- Lets a model submarine's drive shaft pass from the flooded tail into the dry hull, and keeps the water out.
- Datum: the bulkhead's dry face, on the shaft's axis.
- Bulkhead: ABS, with a 14.1 mm passage through a boss 12 mm deep.
- Shaft: 4 mm, up to 6,000 rpm.
- Lip seal: 4 x 10 x 4 mm, its dry face 1.5 mm inboard of the datum.
- Bearing bush on the wet side: 8 mm, 4 mm long, with an 11 x 1 mm flange. It must align itself to the shaft when fixed.
- Coupling: turns from 2.5 mm inboard of the datum.
- Water at 0.2 bar, fresh or chlorinated. Room for grease is wanted.
- 1,000 a year.

Seal and bush have to share one axis, so both seats are cut in one turned brass body. Brass stands the water and cuts cleanly at this size.

The body is 14 mm in diameter and 14 mm long, and is bonded into the passage. A 17 mm head, 1.5 mm thick, stops it square on the bulkhead and stays 1 mm clear of the coupling.

The seal presses into a 10 mm seat, 4 mm deep, from the dry side, where it can be reached. The bush's seat at the wet end is 8.1 mm wide. The 0.05 mm all round is for glue: the bush settles on the shaft before it sets, and its bore is not squeezed as a press fit would do.

Between the two, a 6.5 mm bore 6.5 mm long holds grease round the shaft. Chamfers of 0.3 mm lead in seal and bush.

CAD program (CadQuery, mm):

```python
"""Stuffing box. With z = 0 under its head: a seat for the lip seal, a grease chamber, and a seat in which the bush is bonded."""

import cadquery as cq

GLUE_GAP = 0.1
BUSH_D = 8
BUSH_L = 4
BOX_D, BOX_L, BOX_HEAD, BOX_BORE, LIP_SEAL = 14, 14, (17, 1.5), 6.5, (10, 4)

seat_r = (BUSH_D + GLUE_GAP) / 2
stuffing = (
    cq.Workplane("XY")
    .circle(BOX_D / 2)
    .extrude(-BOX_L)
    .faces(">Z")
    .workplane()
    .circle(BOX_HEAD[0] / 2)
    .extrude(BOX_HEAD[1])
    .faces(">Z")
    .workplane()
    .cboreHole(BOX_BORE, LIP_SEAL[0], LIP_SEAL[1])
    .faces("<Z")
    .workplane()
    .hole(2 * seat_r, BUSH_L + 1)
    .faces("<Z or >Z")
    .edges()
    .chamfer(0.3)
)

result = stuffing
```
